A dealer cuts this fitting into a hot tub's water line to feed a dosing unit. The line is 1/4 inch hose, 6.35 mm bore, and must run straight through. A soft PVC hose of 3 mm bore and 5 mm outside leaves at a right angle. All three are pushed on by hand. The water is treated, at up to 0.5 bar, and the cabinet is damp and reaches 45 °C. The fitting hangs in its hoses with no other support. Our toolroom limits core pins to 12 diameters. One goes with each unit, so 20,000 a year.

Treated water and push-on hoses suit PP, moulded in one piece over three core pins.

The run is 49 mm long, with 6.4 mm stems and two 7.3 mm ridges at each end, which stretch the line's hose by 15%. Its bore is 4.2 mm. The branch has a 3.6 mm stem, 4.2 mm ridges and a 2.1 mm bore.

The branch pin is the critical one. It reaches 19 mm to the run's axis and tapers to 1.7 mm, so it is 11.2 diameters long, just inside the limit. A branch much over 20 mm would need a wider bore, and its wall is only 0.75 mm already.

The 13 x 12 x 11 mm block in the middle gives the fingers a hold while hoses are pushed on. It is cored from both faces to walls of 1.2 mm, so it cools evenly with the thin tails.

The part in CadQuery (millimetres):

```python
"""Tee."""

from math import radians, tan
import cadquery as cq

DRAFT = 0.6
LEAN = tan(radians(DRAFT))
STEM, RIDGE, STEM_BORE = 3.6, 4.2, 2.1  # barb for hose of 3 mm bore
FITTING_WALL = 1.2
TEE_BODY, TEE_RUN, TEE_BRANCH, TEE_BARB = (13, 12, 11), 24.5, 19, (6.4, 7.3, 4.2)  # barbs for hose of 1/4 inch bore
ALONG_X = "YX"  # planes whose local y is the axis of the turned parts
ALONG_Y = "XY"


def turned(plane, *points):
    """Revolves (r, z) about the plane's local y."""
    return cq.Workplane(plane).polyline(points).close().revolve(360, (0, 0, 0), (0, 1, 0))


def barb(start, end, stem, ridge, count=2, share=0.7):
    """(r, z) along a hose tail with its ridges at the end."""
    tooth = (end - start) * share / count
    points = [(stem / 2, start)]
    for k in range(count, 0, -1):
        points += [(stem / 2, end - k * tooth), (ridge / 2, end - k * tooth)]
    return [*points, (stem / 2 - 0.05, end)]


def passage(plane, d, mouth):
    """A cored bore that narrows from its mouth to the origin."""
    return turned(plane, (0, mouth), (d / 2, mouth), (d / 2 - abs(mouth) * LEAN, 0), (0, 0))


body = TEE_BODY
run = TEE_RUN
branch = TEE_BRANCH
run_barb = TEE_BARB

x, y, z = body
stem, ridge, bore = run_barb

outline = cq.Sketch().rect(x, y).vertices().fillet(FITTING_WALL)
tee = cq.Workplane("XY").placeSketch(outline).extrude(z / 2, both=True, taper=1)

pocket = (
    cq.Workplane("XY", origin=(0, 0, z / 2))
    .workplane(invert=True)
    .rect(x - 2 * FITTING_WALL, y - 2 * FITTING_WALL)
    .extrude(z / 2 - FITTING_WALL / 2, taper=1)
)
tee = tee.cut(pocket).cut(pocket.mirror("XY"))

tail = barb(x / 2, run, stem, ridge)[1:]
tee = tee.union(turned(ALONG_X, (0, -run), *[(r, -at) for r, at in tail[::-1]], *tail, (0, run)))
tee = tee.union(turned(ALONG_Y, (0, 0), (STEM / 2, 0), *barb(y / 2, branch, STEM, RIDGE)[1:], (0, branch)))

tee = (
    tee.cut(passage(ALONG_X, bore, -run))
    .cut(passage(ALONG_X, bore, run))
    .cut(passage(ALONG_Y, STEM_BORE, branch))
)

result = tee
```
